- Holds a polycarbonate pane behind an opening in 2 mm sheet, on a machine tool's front panel and on its door.
- Datum: the window's centre, and depth from the sheet's back face, in mm.
- Opening in the sheet: 405 x 435, corner radius 28.
- Pane: 435 x 465 x 6, corner radius 20. A rubber strip lies round its edge, 3 thick there, and in front of it, where its bed of 2.5 must be squeezed to 2.
- Clamping frame behind the pane: 2 mm sheet, 485 x 515 outside. Eight M5 x 8 screws pass it at the corners and mid-sides of a rectangle 461 x 491.
- No screw may show or leak at the front.
- Coolant and chips strike the pane; the door is pushed to and fro by hand.
- Yearly need: 2 x 400 = 800.

The pane must be held firmly, but polycarbonate should not be crushed by an eager screwdriver. So the frame bears on this seat, metal on metal, and the seat's thickness sets the squeeze.

- **Thickness:** 8 mm = 6 of pane + 2 of squeezed rubber. However tight the screws are, they can't press the frame past the seat. But plate and pane each vary by some 0.3 mm, which leaves the strip 1.4 to 2.6 mm: a bed of 2.5 gives by anything from 1.1 mm to nothing.
- **Threads:** each screw has 8 - 2 = 6 mm in the seat. The 2 mm sheet alone would offer a third of that. The tips end 2 mm before the sheet, so nothing pierces the front.
- **Inside:** 441 x 471 mm, which leaves the rubber its 3 mm round the pane.
- **Band:** 22 mm wide, with 10 mm from each screw's centre to the inner edge. Its outside matches the frame.
- **Screws:** the seat has 16 threads, at most 123 mm apart; the brief's eight are among them. With those eight alone the strip isn't kept squeezed between the screws, and coolant can seep out there. Solid rubber pushes back with some 10 N per mm of edge when it gives by 0.5 mm, but between screws 246 mm apart the frame's band of 40 x 2 mm bows that far under 0.3 N/mm. At 123 mm it takes 16 times as much, nearly 5 N/mm, which is still too little for solid rubber.
- **Asked of the neighbours:** the frame's designer is asked for eight more holes, each halfway between two of the present ones, with eight more M5 x 8 screws, and the strip's designer for a bed of soft closed-cell sponge, 3.5 thick. That pushes with about 1 N/mm, which bows the frame by 0.1 mm, and it takes up the spread in thickness too: in a gap of 1.4 to 2.6 mm it gives by 2.1 to 0.9 mm. Until both are changed, the window can leak.

As a closed ring it also stiffens the sheet round the opening. It is laser cut from S235 plate, tapped, and welded to the sheet. Powder coating comes after that.

The part in OpenSCAD (millimetres):

```openscad
// Window seat.

$fn = 96;

WINDOW_W = 405;
WINDOW_H = 435;
PANE_SEAT = 8;
SCREW_D = 5;

// Evenly spaced places round a rectangle.
function border(u0, u1, v0, v1, across, up) = [
    for (i = [0 : across], j = [0 : up])
        if (i == 0 || i == across || j == 0 || j == up)
            [u0 + (u1 - u0) * i / across, v0 + (v1 - v0) * j / up]
];

// Close enough that the frame doesn't bow off a soft strip between them.
WINDOW_HOLES = border(-WINDOW_W / 2 - 28, WINDOW_W / 2 + 28, -WINDOW_H / 2 - 28, WINDOW_H / 2 + 28, 4, 4);

module window(grow = 0, r = 28) {
    offset(r = r)
        square([WINDOW_W + 2 * (grow - r), WINDOW_H + 2 * (grow - r)], center = true);
}

module window_seat() {
    translate([0, PANE_SEAT, 0])
        rotate([90, 0, 0])
            linear_extrude(height = PANE_SEAT)
                difference() {
                    window(40, 10);
                    window(18, 23);
                    for (p = WINDOW_HOLES)
                        translate(p) circle(d = SCREW_D, $fn = 48);  // round enough for so small a hole
                }
}

window_seat();
```
